The piston rod of a small air gripper pulls two levers with up to 121 N and slides 4.54 mm back from its forward position. Measured ahead of the shoulder where it meets the piston's M4 thread (9.2 mm deep), it carries a 2.5 mm cross pin at 15.6 mm, on which two lever forks, each 1.3 mm thick and 2.8 mm over both, swing between housing walls 7 mm apart. It runs in a 6 mm bush and a lip seal; with the rod fully back, the seal's groove ends 11.4 mm and the housing 12.2 mm ahead of the shoulder. It goes in from the lever end, air may be damp, and 1,200 are needed a year.

Damp air and a rubbing seal call for a smooth rod that does not rust. Stainless 303 turns well, and the shank is ground to 5.97 mm for the 6 mm bush.

Because it enters from the lever end, only the M4 stud, a tapered lead-in and the ground shank pass through the seal. The head can therefore be larger than the bush's bore: 9 mm, starting 13 mm from the shoulder, 0.8 mm clear of the housing when the rod is back.

A 3 mm slot takes the two forks. Its root lies 11.8 mm from the shoulder, so it stops 0.4 mm short of the seal's groove at full pull. Two flats leave the head 6.8 mm wide between the 7 mm walls, which stops the rod turning. Each cheek is 1.9 mm thick, and its hole is reamed 0.02 mm under size to grip the pin.

The weakest section is the 2.9 mm neck behind the thread: 121 N over 6.6 mm² is 18 MPa.

The part in FreeCAD (millimetres):

```python
"""Rod. The shoulder lies at z = 0, the thread below it. Only the stud, the lead-in and the ground shank pass through the seal."""

import FreeCAD as App
import Part
from FreeCAD import Vector

EDGE = 0.3  # lead-in chamfers
PRESS = 0.02
BORE_END = 22.7
PIVOT_X = 32.3
PIVOT_Z = 11
OUTER_ARM = 9.7  # the lever's arm from its pivot to the finger's pin
FINGER_STROKE = 4
PISTON_STROKE = FINGER_STROKE * PIVOT_Z / OUTER_ARM
CROSS_PIN_X = PIVOT_X + PISTON_STROKE  # in line with the pivots when the fingers are shut
CROSS_PIN_D, CROSS_PIN_L = 2.5, 6.8  # flush with the flats of the rod's head, and captive between the housing's walls
BUMPER_T = 1.5
ROD_X = BORE_END - BUMPER_T  # the rod's shoulder
ROD_D = 5.97
ROD_M = 4
ROD_THREAD = 8
ROD_NECK_D = 2.9
ROD_NECK_L = 1.5
ROD_PIN = CROSS_PIN_X - ROD_X
ROD_TIP, ROD_LEAD, ROD_SLOT_W, ROD_SLOT_DEPTH, ROD_SLOT_LEAD = 2.6, 0.8, 3, 6.4, 0.4
ROD_HEAD_D, ROD_FLATS = 9, CROSS_PIN_L  # the flats lie between the housing's walls and clock the rod
ROD_L, ROD_SHANK = ROD_PIN + ROD_TIP, ROD_PIN - ROD_TIP


def turned(profile):
    """A solid of revolution about Z from points (radius, z)."""
    points = [Vector(x, 0, z) for x, z in profile]
    half = Part.Face(Part.makePolygon(points + points[:1]))
    return half.revolve(Vector(0, 0, 0), Vector(0, 0, 1), 360)


def bored(d, mouth, depth):
    """A plain hole below z = 0 with a countersunk mouth."""
    return turned([(0, 0), (0, -depth), (d / 2, -depth), (d / 2, (d - mouth) / 2), (mouth / 2, 0)])


r, m, neck, head = ROD_D / 2, ROD_M / 2, ROD_NECK_D / 2, ROD_HEAD_D / 2
rod = turned([(0, -ROD_THREAD), (neck, -ROD_THREAD), (m, m - neck - ROD_THREAD), (m, -ROD_NECK_L), (neck, -ROD_NECK_L), (neck, 0),
              (r - EDGE, 0), (r, ROD_LEAD), (r, ROD_SHANK), (head, ROD_SHANK), (head, ROD_L - EDGE), (head - EDGE, ROD_L), (0, ROD_L)])

# the slot for the forks with its lead-in, and the flats
bottom = ROD_L - ROD_SLOT_DEPTH
slot = Part.makeBox(2 * ROD_HEAD_D, ROD_SLOT_W, 2 * ROD_SLOT_DEPTH, Vector(-ROD_HEAD_D, -ROD_SLOT_W / 2, bottom))
lead = ROD_SLOT_W / 2 + ROD_SLOT_LEAD
corners = [Vector(-ROD_HEAD_D, y, ROD_L + z) for y, z in [(lead, 0), (0, lead), (-lead, 0), (0, -lead), (lead, 0)]]
lead_in = Part.Face(Part.makePolygon(corners)).extrude(Vector(2 * ROD_HEAD_D, 0, 0))
flats = [Part.makeBox(2 * ROD_HEAD_D, head, 2 * ROD_SLOT_DEPTH, Vector(-ROD_HEAD_D, y, bottom))
         for y in (-ROD_FLATS / 2 - head, ROD_FLATS / 2)]
for tool in [slot, lead_in] + flats:
    rod = rod.cut(tool)

pin_hole = bored(CROSS_PIN_D - PRESS, CROSS_PIN_D + EDGE, ROD_FLATS)
pin_hole.Placement = App.Placement(Vector(0, -ROD_FLATS / 2, ROD_PIN), App.Rotation(Vector(1, 0, 0), 90))
rod = rod.cut(pin_hole)

result = rod.removeSplitter()
Part.show(result)
```
